In a robot's wrist, an aluminium wall 4 mm thick divides a greased gear room from the slot where the torch cable moves. The wall has a round hole, 40 mm in diameter, through which six screws go in on the slot's far side. Please close it for good.

Measure from the wall's face in the cable slot. Nothing may stand out of that face, since the cable slides past it. On the other side, a ring gear turns about the hole's axis at up to 100 rpm. Its flat front is 8.5 mm from the datum and has a 43 mm opening; outside a diameter of 53 mm its teeth reach to 6.1 mm from the datum. The part goes in from the gear's side, after those screws and before the gear. Grease must not get through, at no more than slight pressure and at up to about 60 °C. Nobody will reach this place again without taking the wrist apart. 300 a year.

This is a plug that must seal, stay in and never hurt the gear if it moves. Acetal suits it: it takes a press fit, stands grease, and can rub on steel. It is turned from rod, since 300 a year would not repay a mould.

The spigot is 40.1 mm across and 4 mm long, so it ends flush with the wall in the cable slot. The 0.1 mm of press would load a plain spigot with about 2,800 × 0.1 / 40 / 0.65 = 11 MPa, well within its strength. But from 20 to 60 °C the cap outgrows the aluminium by 40 × 40 × 0.00009 = 0.14 mm, which makes 0.24 mm of press. Held so warm, acetal gives way by 0.1 mm of that within months, and is then loose whenever the wrist is cold. So the press alone does not keep the grease in, and liquid gasket hardly sticks to acetal. The spigot therefore has a groove for a 37 × 1.5 mm O-ring of nitrile rubber: from 1 to 3 mm from the datum, and 37.6 mm across its floor. That squeezes the ring by 1.5 - (40 - 37.6) / 2 = 0.3 mm, and still by 0.25 mm once the cap has given way by 0.1 mm. The ring then also grips the cap, which weighs only 12 g. Beside the groove, 1.1 mm of the spigot's length grips the hole, where a plain one would have 3.1 mm. So the plastic there bears about 11 × 3.1 / 1.1 = 31 MPa, half its strength, and gives way sooner when warm; but even if it lost all 0.24 mm of press, the ring would keep 0.3 - 0.24 / 2 = 0.18 mm of squeeze. On the cap the ring is 40.6 mm across, so it goes in greased, past the 0.5 mm chamfer that the hole has on the gear's side.

A collar of 45 mm, 2.5 thick, stops it against the wall from the gear's side. That leaves 2 mm to the gear. Should the ring let go as well, the cap can only creep back until its collar meets the gear's front, and half the spigot is then still in the hole, though the ring no longer seals there. The edges have 0.4 mm chamfers, which also start it straight; only those of the groove are just deburred, which leaves the spigot its grip and spares the ring.

The model, in build123d:

```python
"""Gear cap. Shut in by the gear behind it; keeps the grease in."""

import math
from dataclasses import dataclass
from build123d import *

STOCK = 3
LEAD = 0.5
CENTRE = ((0, 0),)


@dataclass(frozen=True)
class Seat:
    """A round machined face or bore: from stock above the plane to depth below it, outside inner. cored: what is open already."""

    plane: Plane
    d: float
    depth: float = 0
    stock: float = STOCK + 1
    inner: float = 0
    cored: float = 0
    fit: bool = False
    points: tuple = CENTRE


@dataclass(frozen=True)
class Pocket:
    """A machined flat or pocket inside corners (u, v, radius), moved out by grow."""

    plane: Plane
    corners: tuple
    depth: float = 0
    stock: float = STOCK + 1
    grow: float = 0


@dataclass(frozen=True)
class Holes:
    """Drilled holes. pitch: tapped to depth. sink: a counterbore (d, depth). cone: a countersink. flat: no drill point. stock: what stands above the plane."""

    plane: Plane
    points: tuple
    d: float
    depth: float
    pitch: float = 0
    through: bool = False
    sink: tuple = ()
    ream: bool = False
    flat: bool = False
    stock: float = 0
    cone: float = 0


WRIST_BORE = 40


def outline(corners, grow=0.0):
    """A flat outline through corners (u, v) or (u, v, radius), moved out by grow."""
    points = [Vector(*c[:2]) for c in corners]
    sense = math.copysign(1, sum(a.cross(b).Z for a, b in zip(points, points[1:] + points[:1])))
    bends = []
    for k, corner in enumerate(corners):
        a, b = (points[k] - points[k - 1]).normalized(), (points[(k + 1) % len(points)] - points[k]).normalized()
        turn = math.atan2(a.cross(b).Z, a.dot(b))
        out = (Vector(a.Y, -a.X) + Vector(b.Y, -b.X)).normalized() * sense
        at = points[k] + out * (grow / math.cos(turn / 2))
        r = max(corner[2] + grow * sense * math.copysign(1, turn), 1) if len(corner) > 2 else 0
        reach = r * abs(math.tan(turn / 2))
        bends.append((at - a * reach, at + (b - a) * (r * math.tan(abs(turn) / 4) / (2 * math.cos(turn / 2))), at + b * reach))
    edges = []
    for before, bend in zip(bends[-1:] + bends, bends):
        edges.append(Edge.make_line(before[2], bend[0]))
        if (bend[0] - bend[2]).length > 1e-6:
            edges.append(Edge.make_three_point_arc(*bend))
    face = Face(Wire(edges))
    return face if face.normal_at().Z > 0 else -face


def prism(plane, corners, height, grow=0.0, taper=0.0, edge=0.0):
    """An outline drawn out of its plane, with draft, and rounded at its far end."""
    with BuildPart() as part:
        extrude(plane * outline(corners, grow), height, plane.z_dir, taper=taper)
        if edge:
            fillet(part.faces().filter_by(plane).sort_by(Axis(plane.origin, plane.z_dir))[-1].edges(), edge)
    return part.part


def turned(profile, plane=Plane.XY):
    """A solid of revolution about the plane's normal. profile: (diameter, height) or (diameter, height, radius)."""
    face = Plane.XZ * outline([(p[0] / 2, *p[1:]) for p in profile])
    return plane * Solid.revolve(face, 360, Axis.Z)


def at_points(plane, points):
    return [plane.shift_origin(plane.from_local_coords(Vector(u, v))) for u, v in points]


def drill_depths(holes):
    """How deep the full size goes, the drill's size, and how deep its shoulder goes."""
    if holes.pitch:
        core = round(holes.d - holes.pitch + 0.01, 1)
        return (holes.depth + 2 * holes.pitch, core, holes.depth + 4 * holes.pitch) if holes.through else (holes.depth, core, holes.depth + 3 * holes.pitch)
    if holes.ream:
        return (holes.depth + 1, holes.d - 0.2, holes.depth + 2) if holes.through else (holes.depth, holes.d - 0.2, holes.depth + 1.5)
    return holes.depth + holes.through, holes.d, holes.depth + holes.through


def cutter(feature):
    """What a machined feature takes away."""
    if isinstance(feature, Pocket):
        return [prism(feature.plane.offset(-feature.depth), feature.corners, feature.depth + feature.stock, feature.grow)]
    if isinstance(feature, Seat):
        d, top = feature.d, feature.stock
        wall = [(d, -LEAD), (d + 2 * LEAD, 0)] + ([(d + 2 * LEAD, top)] if top else []) if feature.fit else [(d, top)]
        profile = [(feature.inner, -feature.depth), (d, -feature.depth), *wall, (feature.inner, top)]
    else:
        full, drill, shoulder = drill_depths(feature)
        profile = [(0, -shoulder - (0.3 * drill if drill <= 25 and not feature.flat else 0)), (drill, -shoulder)]
        profile += [(drill, -full), (feature.d, -full)] if drill < feature.d else []
        if feature.sink:
            profile += [(feature.d, -feature.sink[1]), (feature.sink[0], -feature.sink[1]), (feature.sink[0], feature.stock)]
        elif feature.cone:
            profile += [(feature.d, (feature.d - feature.cone) / 2), (feature.cone, 0)]
        else:
            profile += [(feature.d, feature.stock)]
        profile += [(0, feature.stock)]
    return [turned(profile, plane) for plane in at_points(feature.plane, feature.points)]


def machine(cuts):
    """Cuts flats, then seats, then holes out of the part that is being built."""
    for kind in (Pocket, Seat, Holes):
        if tools := [tool for feature in cuts.values() if isinstance(feature, kind) for tool in cutter(feature)]:
            add(tools, mode=Mode.SUBTRACT)


def chamfered(profile, size=LEAD):
    """A turned profile with every outside corner broken."""
    points = [Vector(d / 2, z) for d, z in profile]
    sense = sum(a.cross(b).Z for a, b in zip(points, points[1:] + points[:1]))
    out = []
    for k, p in enumerate(points):
        a, b = (p - points[k - 1]).normalized(), (points[(k + 1) % len(points)] - p).normalized()
        out += [p - a * size, p + b * size] if p.X and a.cross(b).Z * math.copysign(1, sense) > 0.99 else [p]
    return [(2 * p.X, p.Y) for p in out]


GEAR_CAP = chamfered([(0, 0), (WRIST_BORE + 0.1, 0), (WRIST_BORE + 0.1, 4), (WRIST_BORE + 5, 4), (WRIST_BORE + 5, 6.5), (0, 6.5)], 0.4)
GEAR_CAP_CUTS = {"O-ring groove": Seat(Plane.XY.offset(3), WRIST_BORE + 1, 2, 0, inner=37.6)}  # for a ring of 37 x 1.5 NBR; its edges are only deburred
profile = GEAR_CAP
cuts = GEAR_CAP_CUTS

with BuildPart() as part:
    revolve(Plane.XZ * outline([(p[0] / 2, *p[1:]) for p in profile]), Axis.Z)
    machine(cuts or {})

result = part.part
```
